A small pad locks a turning hub to a still 316L body. It slides radially in the hub's stepped hole: 5 mm from radius 40.5 to 43, and 7.2 mm from there out to 50, where a ring closes the hole but for a hand screw.

The body is 79.95 across and has a vee round it: floor 75 in diameter and 2.4 wide, each flank at 25 degrees to the radius. The screw presses the pad in with about 670 N and must then hold 8 Nm, dry. One turn back gives 0.7 mm of lift, by a coil spring (5.6 bore, 6.6 outside) that stands at radius 43. With the screw well out, the pad must clear the body completely, so that the hub can slide off. It mustn't scar the body. 150 a year, 250 °C bakes.

Phosphor bronze is softer than the body and doesn't gall on stainless steel, so the pad wears and the vee stays clean. It is turned, and two flats make the wedge.

The wedge has the vee's own 25 degree flanks. Its tip is 2.9 wide and stops at radius 38, half a millimetre above the floor, so the flanks always take the force. To hold 8 Nm at radius 39 it needs a friction of 8 x sin 25° / (670 x 0.039) = 0.13. It would jam only above tan 25° = 0.47, so the spring can free it.

The shank is 4.9 and the head 7.1, each 0.1 under its hole. The head is 1 mm thick, and the spring lifts it from below. At 9.5 long, the pad can rise until its head meets the ring, with its tip at radius 40.4. The body ends at 39.98, so the hub slides off.

CAD program (CadQuery, mm):

```python
"""Brake pad. Its tip is at z = 0, which is radius 38 when shut; z points outward, x along the body's axis."""

from math import radians, tan
import cadquery as cq

HUB_D = 100
VEE_D, VEE_W, VEE_FLANK = 75, 2.4, 25  # at its floor
PAD_L, PAD_HEAD_T, PAD_PLAY, PAD_SHUT_R = 9.5, 1, 0.1, 38
GUIDE_D = 5
POCKET_D = 7.2


def vee(d):
    """The body's vee out to a diameter, as (diameter, place along the body's axis) corners about its middle."""
    mouth = VEE_W + (d - VEE_D) * tan(radians(VEE_FLANK))
    return [(d, mouth / 2), (VEE_D, VEE_W / 2), (VEE_D, -VEE_W / 2), (d, -mouth / 2)]


wedge = (
    cq.Workplane("XZ")
    .polyline([(x, d / 2 - PAD_SHUT_R) for d, x in vee(HUB_D)])
    .close()
    .extrude(POCKET_D, both=True)
)

pad = (
    cq.Workplane("XY")
    .circle((GUIDE_D - PAD_PLAY) / 2)
    .extrude(PAD_L)
    .union(
        cq.Workplane("XY", origin=(0, 0, PAD_L - PAD_HEAD_T))
        .circle((POCKET_D - PAD_PLAY) / 2)
        .extrude(PAD_HEAD_T)
    )
    .intersect(wedge)
)

result = pad
```
